The control panel of an outdoor mower needs a transparent outer skin that keeps rain out of eight key openings and the edge of a display window, yet lets each key be pressed 0.45 mm. Measured from the centre plane and forward from the drive axle, the deck is flat for 57.3 mm to each side and from 154 to 245 mm; the window, 72 x 24 mm and flush with the deck, is centred at 225, and the keys lie at 14 and 42 mm to each side, in a row at 193 with 20 x 14 mm openings and a row at 171 with 18 mm round ones. The plungers end 0.6 mm above the deck, and 20,000 panels are built a year.

A single sheet over everything has no joint round the keys for water to enter. I use clear polycarbonate 0.25 mm thick, 114 x 88 mm, which covers the window and all eight openings and leaves a rim to tape to the deck.

A flat film would have to stretch each time a key went down. So I emboss a pillow over each key while the film is warm, 0.6 mm high with sides at 45 degrees. That is more than the 0.45 mm stroke, and the film only bends. The pillows are 16 x 10 mm on top in the front row and 14 mm round in the rear, so the rows can be told apart by touch. They lie inside the deck's openings and are free to sink. The outline is trimmed after forming.

CAD program (CadQuery, mm):

```python
"""Panel film. The origin is the middle of its underside, 200 forward of the drive axle. Forward is -Y and outward +Z; KEYS and FILM_Y are measured from the axle."""

import cadquery as cq

KEYS = [(x, y) for y in (-193, -171) for x in (-42, -14, 14, 42)]
OBLONG_KEY, ROUND_KEY = (16, 10, 2), 14


def outline(x, y, z, half_x, half_y, blend):
    """The edges round an oblong. A blend rounds each corner over its length."""
    points = [
        cq.Vector(x + i * half_x, y + j * half_y, z)
        for i, j in ((-1, -1), (1, -1), (1, 1), (-1, 1))
    ]
    edges = []
    for i, point in enumerate(points):
        before, after = points[i - 1], points[(i + 1) % 4]
        along = (after - point).normalized() * blend
        start = point + (before - point).normalized() * blend
        edges.append(cq.Edge.makeBezier([start, point, point + along]))
        edges.append(cq.Edge.makeLine(point + along, after - along))
    return edges


def facet(a, b):
    """The face ruled between two edges; a true plane between straight ones."""
    if a.geomType() == "LINE":
        corners = [a.startPoint(), a.endPoint(), b.endPoint(), b.startPoint()]
        return cq.Face.makeFromWires(cq.Wire.makePolygon(corners, close=True))
    return cq.Face.makeRuledSurface(a, b)


def key_shape(x, y, z):
    """Oblong keys stand in the front row, round ones in the rear."""
    if y == KEYS[0][1]:
        half_x, half_y, blend = OBLONG_KEY[0] / 2, OBLONG_KEY[1] / 2, OBLONG_KEY[2]
        near = outline(x, y - FILM_Y, z, half_x + PILLOW_H, half_y + PILLOW_H, blend)
        far = outline(x, y - FILM_Y, z + PILLOW_H, half_x, half_y, blend)
        ends = [cq.Face.makeFromWires(cq.Wire.assembleEdges(edges)) for edges in (near, far)]
        sides = [facet(a, b) for a, b in zip(near, far)]
        return cq.Solid.makeSolid(cq.Shell.makeShell(ends + sides))
    return cq.Solid.makeCone(
        ROUND_KEY / 2 + PILLOW_H, ROUND_KEY / 2, PILLOW_H, cq.Vector(x, y - FILM_Y, z)
    )


FILM, FILM_T, FILM_Y = (114, 88, 1), 0.254, -200  # taped to the deck round the keys and the window, it seals them; its corners are nearly square
PILLOW_H = 0.6

film = cq.Workplane("XY").rect(*FILM[:2]).extrude(FILM_T).edges("|Z").fillet(FILM[2])
for x, y in KEYS:
    film = film.union(cq.Workplane(obj=key_shape(x, y, FILM_T)))
for x, y in KEYS:
    film = film.cut(cq.Workplane(obj=key_shape(x, y, 0)))

result = film
```
